This tyre gives a 300 g toy robot its grip on wood, tile and laminate, at a rolling radius of 24 mm. It slides from the outer side onto a plastic drum 9.4 mm wide, whose radius is 21.0 mm at the inner end and 20.91 mm at the outer. A flange of 22 mm radius stops it at the inner end, and a cap of 21.6 mm radius closes the outer end afterwards. Six equally spaced keys on the drum, 2 mm wide and 0.7 mm high, run from the flange to 1 mm short of the outer end. The wheel delivers up to 42 mN·m and carries at most 1.5 N. Two go on each robot, 200,000 a year, and no glue is wanted.

Grip without glue calls for a soft ring that holds itself. I mould it in TPE, which cycles like any other plastic and needs no curing.

The bore is 0.3 mm smaller in radius than the drum, a stretch of 1.4 %, and follows its slight taper. The six keyways carry the torque: 42 mN·m at 21.35 mm is 2 N, shared by six keys. They are open at the inner end, so that the tyre slides on, and closed at the outer. Flange and cap keep it from walking off sideways.

The tread has 36 blocks, parted by cross grooves about 0.85 mm deep. Above a keyway, 1.4 mm of rubber is left under a groove. Both shoulders slope away, which leaves a flat band of about 5.9 mm on the floor and less rubber to scrub when the robot spins. The mould parts in the middle of the tread, and the gate is on one block.

The part in CadQuery (millimetres):

```python
"""Tyre, along z from the middle of its width; +z points to the outer end."""

import cadquery as cq

DEEP_DRAFT = 0.6
WHEEL_R = 24
TREAD_W = 9.4
TREAD_BLOCKS = 36
TREAD_DEEP = 0.9
DRUM_R = 21
TYRE_STRETCH = 0.3  # on the radius


def drum_keys(z0, z1, grow=0):
    r0, r1 = DRUM_R - 0.5, DRUM_R + 0.7 + grow
    return (
        cq.Workplane("XY", origin=(0, 0, z0))
        .polarArray((r0 + r1) / 2, 30, 360, 6)
        .rect(r1 - r0, 2 * (1 + grow))
        .extrude(z1 - z0, combine=False, taper=DEEP_DRAFT)
    )


half, base = TREAD_W / 2 - 0.02, WHEEL_R - TREAD_DEEP

tyre = (
    cq.Workplane("XZ")
    .polyline([
        (DRUM_R - TYRE_STRETCH, -half),
        (base - 0.3, -half),
        (WHEEL_R, -half + 1.3),
        (WHEEL_R, half - 2.2),
        (base - 0.7, half),
        (DRUM_R - TYRE_STRETCH - 0.09, half),
    ])
    .close()
    .revolve(360, (0, 0, 0), (0, 1, 0))
)

groove = (
    cq.Workplane("XY")
    .polyline([(base + 0.05, -0.5), (WHEEL_R + 0.1, -0.8), (WHEEL_R + 0.1, 0.8), (base + 0.05, 0.5)])
    .close()
    .extrude(half, both=True)
    .val()
)
grooves = cq.Workplane("XY").polarArray(0, 0, 360, TREAD_BLOCKS).eachpoint(lambda loc: groove.moved(loc))

result = tyre.cut(grooves).cut(drum_keys(-half, half - 0.9, 0.05))
```
